A robot's elbow motor has a second toothed pulley on its shaft. No belt runs on it in the arm as delivered, but its open end should be closed so that a belt, if one is laid on, can't slide off.

- Pulley: 26 mm across the teeth, for a 9 mm belt of 3 mm pitch. The belt's back stands 1.3 mm above the teeth.
- The pulley's open end is a flat face, square to the shaft. The 8 mm shaft runs on through it.
- Along the shaft, the next pulley is 13.8 mm from that face.
- The part turns with the pulley, at up to 3,900 rpm.
- A belt would only brush it sideways.
- Dry, indoors; 100 a year.

This is a plain guide disc: it has to stand higher than a belt's back and run clear of the shaft. A belt on the pulley would measure 26 + 2 × 1.3 = 28.6 mm across. At 33 mm the disc stands 2.2 mm above it all round.

The bore is 8.3 mm, so the disc slides along the 8 mm shaft and is held by the pulley alone. It is bonded to the pulley's end face, which needs no screws between the tooth grooves and the bore.

Side load from a belt is slight, so 1 mm of 5052 sheet is enough, and it leaves 12.8 mm to the next pulley. A flat ring of one thickness needs only laser cutting; turning it from bar would waste most of the metal.

The model, in FreeCAD:

```python
"""Pulley flange."""

import FreeCAD as App
import Part
from FreeCAD import Vector


SHAFT_D = 8
PINION_FLANGE = 31
PULLEY_FLANGE = (PINION_FLANGE + 2, SHAFT_D + 0.3, 1)


def flat_ring(outer, inner, thickness):
    ring = Part.makeCylinder(outer / 2, thickness)
    return ring.cut(Part.makeCylinder(inner / 2, thickness))


flange = flat_ring(*PULLEY_FLANGE)

result = flange
Part.show(result)
```
